Two of the photoelectric sensors beside a bowl conveyor sit where drips fall, and need a holder that also shelters them. The holder stands on the flat top of an aluminium rail, 20 mm wide, with a slot along its middle. Take the rail's top as zero height and the sensor's back as zero along the rail.

The sensor is 20 mm wide across the rail and 12 mm deep along it, and reaches from 4 to 30.5 mm up. Two M3 threads enter its back at 12 and 26 mm up. An M4 slot nut lies in the rail 12 mm behind the sensor's back. The sensor looks across the belt, so both its sides must stay open. Nothing may stand out over the belt beyond the rail's edge. Load is negligible; it gets wet daily. 200 a year.

One strip of 1.5 mm stainless 304 with two bends does both jobs, and a laser and a press brake make it without special tools.

The foot is 22 mm long and takes the M4 screw into the slot nut. The upright carries the sensor on two M3 screws, in 3.4 mm holes. Their heads face the foot's side, where a key reaches them above the M4 head.

At the top the strip bends forward into a roof. Its underside is at 32.5 mm, 2 mm above the sensor. It runs 34 mm from the sensor's back, so it stands out 22 mm past the 12 mm body and also stops drips that fall at a slant along the belt.

The strip is 18 mm wide, 1 mm inside each edge of the rail, which keeps it out of the bowls' way. The price is that 1 mm of the sensor stays uncovered on each side.

The model, in build123d:

```python
"""Sensor hood."""

from build123d import *

CLEAR = {2.5: 2.9, 3: 3.4, 4: 4.5, 5: 5.5, 6: 6.6, 8: 9, 10: 11}  # ISO 273 medium
SHEET = 1.5
UP = Rot(0, 0, 0)
FRONT = Rot(90, 0, 0)


def spots(facing, *points):
    return [Pos(*p) * facing for p in points]


def within(frames, places):
    """Each of the places in each of the frames."""
    return [f * p for f in (frames if isinstance(frames, list) else [frames]) for p in (places if isinstance(places, list) else [places])]


SENSOR_SCREWS = spots(FRONT, (0, -SHEET, 12), (0, -SHEET, 26))
CLIP_SCREW = Pos(0, -12, SHEET)


def boss(d, z0, z1, places=(UP,), mode=Mode.ADD):
    if places:
        with Locations(*within(list(places), Pos(0, 0, (z0 + z1) / 2))):
            Cylinder(d / 2, abs(z1 - z0), mode=mode)


def drill(places, d, depth, above=0):
    boss(d, -depth, above, places, Mode.SUBTRACT)


def outline(plane, points):
    """A polygon; a third number rounds that corner, or chamfers it if negative."""
    area = sum(a[0] * b[1] - a[1] * b[0] for a, b in zip(points, [*points[1:], points[0]]))
    with BuildSketch() as sketch:
        Polygon(*[p[:2] for p in (points if area > 0 else points[::-1])], align=None)
        for x, y, size in (p for p in points if len(p) > 2 and p[2]):
            corner = sketch.vertices().sort_by_distance((x, y, 0))[0]
            fillet(corner, size) if size > 0 else chamfer(corner, -size)
    return plane * sketch.sketch


def prism(axis, start, end, points, mode=Mode.ADD):
    """An outline drawn out along an axis: (y, z) along X, (x, z) along Y, (x, y) along Z."""
    plane, way = {"X": (Plane.YZ.offset(start), (1, 0, 0)), "Y": (Plane.XZ.offset(-start), (0, 1, 0)), "Z": (Plane.XY.offset(start), (0, 0, 1))}[axis]
    extrude(outline(plane, points), end - start, dir=way, mode=mode)


def folded(points, t, r=None):
    """The section of a folded sheet: points follow one face, the metal lies on their left, r is the inner radius."""
    r, ways = r or t, [(Vector(b) - Vector(a)).normalized() for a, b in zip(points, points[1:])]
    near, far = [], []
    for k, point in enumerate(points):
        a, b = ways[max(k - 1, 0)], ways[min(k, len(ways) - 1)]
        shift, turn = Vector(-a.Y - b.Y, a.X + b.X) * (t / (1 + a.dot(b))), a.cross(b).Z
        outer, inner = (0, 0) if abs(turn) < 1e-6 else (r + t, r) if turn > 0 else (r, r + t)
        near.append((*point, outer))
        far.append((point[0] + shift.X, point[1] + shift.Y, inner))
    return near + far[::-1]


roof = 34

with BuildPart() as p:
    prism("X", -9, 9, folded([(-22, 0), (0, 0), (0, 34 - SHEET)] + [(roof, 34 - SHEET)] * bool(roof), SHEET))
    drill([CLIP_SCREW], CLEAR[4], SHEET)
    drill(SENSOR_SCREWS, CLEAR[3], SHEET)

result = p.part
```
